Each driven wheel of a small robot sits on the shaft of a NEMA 17 stepper, and this piece hangs that motor under the chassis plate. The datum is the motor's axis at its front face. The motor is 42.3 mm square, with a 22 mm pilot and four M3 threads on a 31 mm square. The plate's underside lies 22 mm above the axis and the floor 31 mm below. M3 bolts come down through the plate 30 mm to each side, at 24 and 35 mm behind the face. A turning coupling begins 6 mm ahead of the face, and other brackets begin 40.5 mm behind it. The wheel presses up with 7.4 N, 44 mm ahead of the face, and the motor gives up to 0.3 N m. Its case may reach 50 °C. Two are needed a year.

Heat picks the material: PLA softens not far above 50 °C, so I print in PETG. The forces are small. 0.3 N m across bolts 60 mm apart is 5 N a side, and the wheel's moment is 7.4 × 44 = 326 N mm.

A 4 mm face plate takes the motor, with a 22.4 mm pilot hole, and leaves 2 mm to the coupling. It ends 23 mm below the axis, 8 mm above the floor. Two ears, 6.5 mm thick, run back 40 mm under the plate to reach both pairs of bolts. Triangular cheeks, 3 mm thick and 43 mm apart, tie face to ears beside the motor and stop the face from tilting.

Each ear has side slots for M3 nuts, so no spanner is needed beside the motor. Printed on its outer face, the piece has its cheeks and ears rising from the bed.

The part in CadQuery (millimetres):

```python
"""Motor support. About the motor's axis, z = 0 on its face; the ears lie under the base plate."""

import cadquery as cq

T = 3  # MDF sheet
SLIDING = 0.2  # each side of what slides
LEAD_IN = 0.4
M3_HOLE = 3.4
POCKET_AF, POCKET_DEPTH, SLOT_END = 5.6, 2.5, 3.3  # takes an ISO 4032 M3 nut; a slot for it ends this far past the bolt
PLATE_TOP = 56
PLATE_Z = PLATE_TOP - T
WHEEL_D = 62
AXLE_Z = WHEEL_D / 2
MOTOR_HOLES = 31
PILOT_D = 22
SUPPORT_T, CHEEK_T, CHEEK_L, EAR_T, EAR_W, EAR_NUT = 4, 3, 30, 6.5, 70, 2.5
SUPPORT_IN, SUPPORT_DROP = 43, 23
SUPPORT_BOLT_X, SUPPORT_BOLT_ZS = 30, (-24, -35)


def block(x0, x1, y0, y1, z0, z1):
    return cq.Workplane(origin=(x0, y0, z0)).box(x1 - x0, y1 - y0, z1 - z0, centered=False)


def nut_slot(seat, reach):
    """An M3 nut slides in along the seat's x, from that far away, and can't fall or be pushed out by its bolt."""
    return seat.center(-SLOT_END, 0).box(
        SLOT_END + reach, POCKET_AF, POCKET_DEPTH, centered=(False, True, False), combine=False
    )


top, half, depth = PLATE_Z - AXLE_Z, SUPPORT_IN / 2 + CHEEK_T, SUPPORT_BOLT_ZS[-1] - 5
support = (
    cq.Workplane("XY")
    .moveTo(0, (top - SUPPORT_DROP) / 2)
    .rect(2 * half, top + SUPPORT_DROP)
    .moveTo(0, 0)
    .circle(PILOT_D / 2 + SLIDING)  # NEMA 17 pilot and screw square
    .rarray(MOTOR_HOLES, MOTOR_HOLES, 2, 2)
    .circle(M3_HOLE / 2)
    .extrude(SUPPORT_T)
    .edges("%CIRCLE")
    .filter(lambda e: e.radius() > PILOT_D / 2)
    .chamfer(LEAD_IN)
)
for way in (-1, 1):
    x0, x1 = sorted((way * SUPPORT_IN / 2, way * EAR_W / 2))
    ear = block(x0, x1, top - EAR_T, top, depth, SUPPORT_T)
    cheek = (
        cq.Workplane("YZ", origin=(way * (half - CHEEK_T / 2), 0, 0))
        .polyline([(-SUPPORT_DROP, 0), (top - EAR_T, -CHEEK_L), (top - EAR_T, 0)])
        .close()
        .extrude(CHEEK_T / 2, both=True)
    )
    support = support.union(ear).union(cheek)
    for z in SUPPORT_BOLT_ZS:
        under_plate = cq.Plane((way * SUPPORT_BOLT_X, top, z), (way, 0, 0), (0, -1, 0))
        bolt = cq.Workplane(under_plate).circle(M3_HOLE / 2).extrude(EAR_T)
        seat = cq.Workplane(under_plate).workplane(offset=EAR_NUT)
        support = support.cut(bolt).cut(nut_slot(seat, EAR_W / 2 - SUPPORT_BOLT_X))

result = support
```
